Left half of the pistol body of a hand-held upholstery sprayer; 50,000 a year, wet soapy hands. Datum: bottle axis x = 0, x rearward, z up from bottle base, seam y = 0. The right half mirrors it; 2.9 mm screws enter from there.

- Pump flange 20 wide, 24 high, x 34.9 to 37.9, centred at z 195; 305 N forward, shared by both halves.
- Trigger 15 wide; pin 4 × 26 at x 68.5, z 167, 228 N per half.
- Brush plate in the front face, which leans back 3.5° through x −31.4, z 195. Opening z 186 to 228, half width 38.9 above, 26.8 below; 50 N rearward.
- Bottle adapter: groove z 167.4 to 169.95, core 25 round, 19 across flats along x.
- Duct behind, radius 19.5 about x 96; lugs 2.4 thick at (89, 75.5) and (84.5, 157).
- Clear cover on a 13.5° slope from x −34.5, z 241.5; barbs x −31.7 to −27.5, z 242.8.
- Clear tray under that cover, on the same slope; its front end lies on the back of the shells' front lip, which rises from x −25, z 240 to x −31, z 247.3.

ABS, injection moulded and pulled sideways, gives a tough half with its ribs and bosses in one shot. The wall is 2.2 mm. One slide forms the back of the ear, where the cover's barb catches.

The pump's thrust goes into two lengthwise ribs, 9.7 mm above and below its axis and notched for the flange. With the other half's pair, they bear on about 36 mm², so 305 N gives 8.5 MPa. The pivot pin sits in a blind boss with a brace. With the pin centred, about 5.2 mm of it is held, which makes 11 MPa.

A 1.5 mm lip along the seam locates the other half. Seven bosses with 2.4 mm pilot holes take the screws, and two of them reach through the duct's lugs. Two ribs cross the grip at z 100 and 123, so that a hard grip doesn't press its flanks onto the trigger. Ribs behind the front opening back the brush plate.

The part in build123d (millimetres):

```python
"""Left shell."""

from functools import cache
from math import atan, cos, degrees, radians, sin, tan
from build123d import *

WALL = 2.2
RIB = 1
PLAY = 0.1
DRAFT = 0.6
BASE = (Align.CENTER, Align.CENTER, Align.MIN)
CROWN, SLOPE, LEAN, GRIP_ANGLE = 2, 13.5, 3.5, 14  # degrees: rim walls, deck, front face, flank of the grip
NOSE_X, LIP_Z, MOUTH, FACE_X, NECK_Z = -36.5, 247.3, 75.5, -31.4, 167.5
TUBE_X, TUBE_R, GRIP_X, CUFF_Z, PUMP_Z = 96, 19.5, 65, 57, 195
BAND_NOSE, BAND_TOP, BAND_STEP = (-34.5, 44.5, 241.5), (73, 22.2, 215.7), 0.6
BAND_FRONT, BAND_REAR, CHIN = (-27, 41.8, 218), (66.5, 22.6, 203.3), (-26, 28.5, 181)
ELBOW_REAR, THROAT = (TUBE_X, TUBE_R, 150), (38.5, 12.5, 162)
HEEL = [(GRIP_X, 5, 75), (GRIP_X, 12, 79), (86, 15, 57)]  # bevel under the trigger
NECK = [(-30, 187), (-30, NECK_Z), (21, NECK_Z), (21, 176), (5, 182)]
NECK_FRONT, NECK_SIDE = [(-21.8, 0, 178.5), (-16, 0, NECK_Z), (-20.3, 23, 178.5)], [(-20.5, 23, 179), (-14.5, 17.5, 168.5), (16, 15.5, 168)]
EAR, EAR_WALL = [(-34, 238), (-33.7, 246.2), (-31.5, 246.3), (-26.3, 244.4), (-24, 238)], 1.3
BARB_X = (-31.7, -27.5)
BARB_Z = 242.8
FLEX = 1.1
GRIP_LINE, GROOVE_W, GROOVE_DEPTH = [(98, 121.5), (84.5, 111.3), (84.5, 72.8), (98, 62.3)], 0.9, 0.45
TRIGGER_SLOT = [(50, 79.2), (70, 79.2), (70, 150), (57, 150), (50, 143)]
LIP_H = 1.5  # tongue and rebate along the seam
GRIP_FRAMES, SLOT_PLAY = [(89.5, 100), (85.5, 123)], 0.6  # ribs across the grip, which meet from x on, behind the trigger's swing
LUGS, LUG_T = [(89, 75.5), (84.5, 157)], 2.4  # screw bosses that pass through the duct's lugs
SCREWS = [(-8, 222, -16), (-13, 186, -4), (27, 176, 0), (50, 212, -4), (90.5, GRIP_FRAMES[1][1], 0),
          *[(x, z, LUG_T / 2 + PLAY) for x, z in LUGS]]  # x, z, y of the boss's tip; from the right side
BOSS_D = 5.8
PILOT_D = 2.4
COVER_WALL = 1.8
HOOD_Z, HOOD = 210, [(-37, 0), (-35.5, -43.8), (100, -15.1), (100, 15.1), (-35.5, 43.8)]  # plan (x, y) of the top cover, carried down to HOOD_Z
RAMP_FOOT, DUCT_FLOOR = (-25, 240), [(88.3, 168.3), (75.3, 210), (67.5, 235)]  # the lip's back and the passage's front wall, on which the tray's ends lie
WINDOW = [(0, 33.5), (38.9, 32.8), (38.9, 22.5), (28.3, -5), (26.8, -8.7), (0, -9.5)]
PLATE_WALL = 2.4
PLATE_BACK = 3.9
CHIN_PLANES = [Plane((0, -5.5, 0), z_dir=(side * 0.04, -0.57, 1)) for side in (-1, 1)]
NOZZLE_D = 11
NOZZLE_SEAT = -3
NOZZLE_FLANGE_T = 1.4
PIVOT_X = 68.5
PIVOT_Z = 167
PIN_D = 4
TRIGGER_W = 15
ARM_X = 67
STROKE = 7
PLUNGER_L = 21
DOME_R = 15
BARREL_D = 17.6
PUMP_FLANGE = (20, 24, 3)
VALVE_Y = 4.75
VALVE_SEAT = 3
VALVE_ROOM = 7
PLUG_L = 5
FITTING_T = 1.5
HOSE_D = 5
CLAMP_T = 0.5
SWING = round(2 * degrees(atan(STROKE / 2 / (PUMP_Z - PIVOT_Z))), 2)
PLUNGER_X = ARM_X - DOME_R / cos(radians(SWING / 2)) + DOME_R - PLUNGER_L
PUMP_X, VALVE_L = PLUNGER_X - STROKE - 1, VALVE_SEAT + VALVE_ROOM + PLUG_L
FLANGE_D = 32.2
WAIST_D = 25
WAIST_FLATS = 19


def facet(*corners):
    """The plane of a facet on the left side, looking outward."""
    a, b, c = (Vector(x, -y, z) for x, y, z in corners)
    normal = (b - a).cross(c - a)
    return Plane(a, z_dir=normal if normal.Y < 0 else -normal)


def box(x0, x1, z0, z1):
    return [(x0, z0), (x1, z0), (x1, z1), (x0, z1)]


def face_x(z):
    return FACE_X + (z - PUMP_Z) * tan(radians(LEAN))


def seat_z(x):
    return BAND_NOSE[2] - (x - BAND_NOSE[0]) * tan(radians(SLOPE))


def hood_y(x):
    """Half the top cover's width on its seat."""
    (x0, y0), (x1, y1) = HOOD[-1], HOOD[-2]
    return y0 + (x - x0) * (y1 - y0) / (x1 - x0) - (seat_z(x) - HOOD_Z) * tan(radians(1))


FACE = Plane((FACE_X, 0, PUMP_Z), (0, -1, 0), (-cos(radians(LEAN)), 0, sin(radians(LEAN))))
SEAT = facet(*[(x, hood_y(x), seat_z(x)) for x in (-30, 70)], (70, 0, seat_z(70) + 0.3))
RAMP, APRON = (Plane((x0, 0, z0), z_dir=(z1 - z0, 0, x0 - x1)) for (x0, z0), (x1, z1) in ((RAMP_FOOT, (-31, LIP_Z)), DUCT_FLOOR[:2]))
BAND = facet(BAND_NOSE, BAND_TOP, (BAND_REAR[0], BAND_REAR[1] + BAND_STEP, BAND_REAR[2]))
CHEEK, ELBOW = facet(BAND_FRONT, BAND_REAR, CHIN), facet(BAND_REAR, ELBOW_REAR, THROAT)
OUTLINE = [(NOSE_X, LIP_Z + 2), (NOSE_X, 237), (face_x(231), 231), (face_x(189.5), 189.5), (-27.3, 180.5), (35, 164), (GRIP_X, 135),
           (GRIP_X, 75), (89, 54), (100, 54), (100, 214), (-26, LIP_Z + 2)]
SPINE = [BAND_TOP[::2], BAND_REAR[::2], ELBOW_REAR[::2], (TUBE_X, CUFF_Z), (70, CUFF_Z), (70, 0), (130, 0)]  # where the shells meet the duct


def prism(points, depth=46, taper=0, inset=0, both=False):
    """A side outline, drawn out from the centre plane to the left or to both sides."""
    with BuildPart() as p:
        with BuildSketch(Plane.XZ):
            Polygon(*points, align=None)
            if inset:
                offset(amount=-inset, kind=Kind.INTERSECTION)
        extrude(amount=depth)
        if taper:
            draft(p.faces().filter_by(Plane.XZ, reverse=True), Plane.XZ, taper)
        if both:
            mirror(about=Plane.XZ)
    return p.part


def under(solid, *planes, inset=0):
    """What lies under all the planes."""
    for plane in planes:
        solid = solid.split(plane.offset(-inset), Keep.BOTTOM)
    return solid


def turned(*points):
    with BuildPart() as p:
        with BuildSketch(Plane.XZ):
            Polygon(*points, align=None)
        revolve(axis=Axis.Z)
    return p.part


def style_line(points):
    """The path of a styling groove, right through from side to side."""
    with BuildPart() as p:
        with BuildSketch(Plane.XZ):
            with BuildLine():
                FilletPolyline(*points, radius=1)
                offset(amount=GROOVE_W / 2, side=Side.BOTH)
            make_face()
        extrude(amount=25, both=True)
    return p.part


@cache
def body(inset=0):
    """Head, elbow and grip of the left side: one outline under four facets."""
    blank = prism(OUTLINE, taper=CROWN, inset=inset)
    with BuildPart() as p:
        with BuildSketch(Plane.XY.offset(50)):
            with BuildLine():
                side = CenterArc((TUBE_X, 0), TUBE_R - inset, 270 - GRIP_ANGLE, 90 + GRIP_ANGLE)
                flank = PolarLine(side @ 0, 40, 180 - GRIP_ANGLE)
                Polyline(flank @ 1, ((flank @ 1).X, 0), side @ 1)
            make_face()
        extrude(amount=110)
        add(blank, mode=Mode.INTERSECT)
        add(under(blank, BAND, CHEEK, inset=inset))
        add(under(blank, ELBOW.offset(-inset), Plane.XY.offset(BAND_REAR[2])))
    return p.part


@cache
def hood(inset=0):
    """The side walls of the top cover, as a solid."""
    with BuildPart() as p:
        with BuildSketch(Plane.XY.offset(HOOD_Z)):
            Polygon(*HOOD, align=None)
            if inset:
                offset(amount=-inset, kind=Kind.INTERSECTION)
        extrude(amount=65)
        draft(p.faces().filter_by(Plane.XY, reverse=True), Plane.XY.offset(HOOD_Z), 1)
    return p.part


def ledge(inset=0):
    """The step round the lip, on which the top cover and the tray sit."""
    with BuildPart() as p:
        add(under(prism(box(-45, 90, HOOD_Z + 1, 270), 50), SEAT.reverse(), inset=-inset))
        lip = hood(COVER_WALL + FLEX + inset) + prism(box(-50, -20, 230, 275), MOUTH / 2 - inset)
        top, back = (Plane(face.origin, z_dir=face.z_dir - (0, tan(radians(DRAFT)), 0)) for face in (Plane.XY.offset(LIP_Z), RAMP))
        add(under(lip, top, back if inset > 0 else RAMP, inset=inset), mode=Mode.SUBTRACT)  # outside, a slide forms the lip's back
    return p.part


@cache
def form(inset=0):
    """The left side as a solid: its outside, or the room within a wall."""
    with BuildPart() as p:
        add(body(inset))
        if inset in (0, WALL):
            fronts = p.faces().filter_by(lambda f: f.normal_at().X < -0.1 and abs(f.normal_at().Y) < 0.1)
            fillet([e for e in fronts.edges() if max(v.Y for v in e.vertices()) < -5 and e.center().Z < 237], 0.8 if inset else 2.5)
        if not inset:
            (x0, _, z0), (x1, _, z1) = BAND_FRONT, BAND_REAR
            add(under(prism([(x0 + 1, z0), (x1, z1), (x1 + 2, z1 + 4), (x0 + 1, z0 + 4)]), BAND))  # raised band
        heel = prism(box(60, TUBE_X, 50, 90))
        add(heel - under(heel, facet(*HEEL), inset=inset), mode=Mode.SUBTRACT)
        add(under(prism(NECK, 30, DRAFT, inset), facet(*NECK_FRONT), facet(*NECK_SIDE), inset=inset))
        with Locations((TUBE_X, 0, 50)):  # cuff round the duct
            Cylinder(TUBE_R - inset, 30, align=BASE)
        split(bisect_by=Plane.XZ)
        add(ledge(inset), mode=Mode.SUBTRACT)
        if not inset:  # the lip glides over the fabric
            fillet(p.edges().filter_by(lambda e: e.length > 30 and e.center().X < NOSE_X + 1 and e.center().Z > LIP_Z - 1), 0.8)
    return p.part


def window(grow=0):
    """The brush plate's outline."""
    with BuildSketch() as s:
        Polygon(*WINDOW, *[(-u, v) for u, v in WINDOW[-2:0:-1]], align=None)
        if grow:
            offset(amount=grow, kind=Kind.INTERSECTION)
    return s.sketch


def round_barb(side, above):
    """The barb's outline, seen from the side, with room beside and above it."""
    x0, x1 = BARB_X[0] - side, BARB_X[1] + side
    return prism([(x0, seat_z(x0)), (x1, seat_z(x1)), (x1, BARB_Z + above), (x0, BARB_Z + above)], both=True)


def waist(grow=0):
    """The adapter's section between its flanges. Its flats key it, and face along the seam so that they don't wedge the shells apart."""
    x, lean = WAIST_FLATS / 2 + grow, FLANGE_D / 2 * tan(radians(DRAFT))
    with BuildSketch() as s:
        Circle(WAIST_D / 2 + grow)
        Polygon((x, 0), (x - lean, FLANGE_D / 2), (lean - x, FLANGE_D / 2), (-x, 0), (lean - x, -FLANGE_D / 2), (x - lean, -FLANGE_D / 2), align=None, mode=Mode.INTERSECT)
    return s.sketch


@cache
def openings():
    """Room for the brush plate, the neck adapter, the trigger and the duct."""
    with BuildPart() as p:
        with BuildSketch(Plane.XY.offset(1)):
            add(window(PLAY))
        frame = extrude(amount=-10, mode=Mode.PRIVATE)
        add(FACE * (frame - under(frame, Plane.XY.offset(PLATE_WALL + PLAY - PLATE_BACK), *CHIN_PLANES, inset=PLATE_WALL + PLAY)))
        with BuildSketch(Plane.XY.offset(NECK_Z - 1)):
            add(waist(PLAY))
        extrude(amount=WALL + 2)
        add(prism(TRIGGER_SLOT, TRIGGER_W / 2 + SLOT_PLAY, 3, both=True))
        add(prism([*SPINE, (130, 228), (BAND_TOP[0], 228)], 35, 1, -PLAY, both=True))
    return p.part


def rib(x, z, length, tip, angle=0, thick=RIB):
    """A rib from (x, z) at an angle in the side view, from its tip at y = -tip out to the wall."""
    return Pos(x, -tip, z) * Rot(0, -angle, 0) * prism(box(0, length, -thick / 2, thick / 2), 46 - tip, -DRAFT)


def post(x, z, y, d, taper=DRAFT):
    """A round boss from its tip at y out to the left."""
    return Pos(x, y, z) * Rot(90, 0, 0) * turned((0, 0), (d / 2, 0), (d / 2 + 65 * tan(radians(taper)), 65), (0, 65))


def seam(inset):
    return form(inset).faces().filter_by(Plane.XZ).sort_by(Axis.Y)[-1]


@cache
def half_shell():
    """What both shells share, drawn for the left."""
    flange_x, front_x, fin_z = PUMP_X - PUMP_FLANGE[2], PUMP_X - VALVE_L - FITTING_T - 0.3 - RIB, BARREL_D / 2 + 0.9
    backing = FACE.from_local_coords((0, 0, NOZZLE_SEAT - NOZZLE_FLANGE_T - 0.15))
    with BuildPart() as ribs:
        for side in (-1, 1):  # pump cradle
            add(rib(front_x, PUMP_Z + side * fin_z, 34, 1))
        add(rib(front_x + RIB / 2, PUMP_Z - fin_z, 2 * fin_z, VALVE_Y + HOSE_D / 2 + CLAMP_T + 0.4, 90))
        add(rib(PUMP_X + 12, PUMP_Z - fin_z, 2 * fin_z, BARREL_D / 2 + 0.2, 90))
        add(prism(box(flange_x - 0.2, PUMP_X + 0.2, PUMP_Z - 15, PUMP_Z + 15), PUMP_FLANGE[0] / 2 + PLAY, DRAFT), mode=Mode.SUBTRACT)
        add(rib(backing.X, backing.Z, 12, NOZZLE_D / 2 - 0.7))  # behind the nozzle's flange
        for z, tip in ((191.5, 23), (205, 27), (225.3, 32)):  # behind the brush plate
            add(rib(face_x(z), z, 10, tip))
        for x, z in GRIP_FRAMES:  # keep the grip's flanks off the trigger
            add(rib(GRIP_X, z, TUBE_X - GRIP_X, 0) - prism(box(GRIP_X - 2, x, z - 2, z + 2), TRIGGER_W / 2 + SLOT_PLAY + 0.2, DRAFT))
        add(post(PIVOT_X, PIVOT_Z, -TRIGGER_W / 2 - 0.3, PIN_D + 3.4, 1))  # the pivot's boss and its brace
        add(rib(PIVOT_X - 20, PIVOT_Z, 35, TRIGGER_W / 2 + 0.8, thick=1.5))
        add(post(PIVOT_X, PIVOT_Z, -TRIGGER_W / 2, PIN_D + 0.3, -DRAFT), mode=Mode.SUBTRACT)
        add(form(WALL / 2), mode=Mode.INTERSECT)
    with BuildPart() as p:
        add(form())
        add(form(WALL), mode=Mode.SUBTRACT)
        add(style_line(GRIP_LINE) - body(GROOVE_DEPTH), mode=Mode.SUBTRACT)
        ear = prism(EAR)
        add(under(ear, BAND) - under(ear, BAND, inset=EAR_WALL) - round_barb(0.5, PLAY))
        add(ribs.part)
    return p.part


@cache
def make_left_shell():
    past_seam = Pos(0, 5, 0) * prism(OUTLINE, 5, inset=WALL)
    with BuildPart() as bosses:
        for x, z, y in SCREWS:
            add(post(x, z, y, BOSS_D))
            add(rib(x - 5, z, 10, LUG_T + 2 * PLAY - y))
        add(form(WALL / 2) + past_seam, mode=Mode.INTERSECT)
    with BuildPart() as pilots:
        add([post(x, z, y, PILOT_D, -DRAFT) for x, z, y in SCREWS])
        add(form(WALL) + past_seam, mode=Mode.INTERSECT)
    with BuildPart() as p:
        add(half_shell())
        extrude(seam(WALL / 2 + PLAY) - seam(WALL), LIP_H, dir=(0, 1, 0))
        add(bosses.part)
        add([openings(), pilots.part], mode=Mode.SUBTRACT)
    return p.part


result = make_left_shell()
```
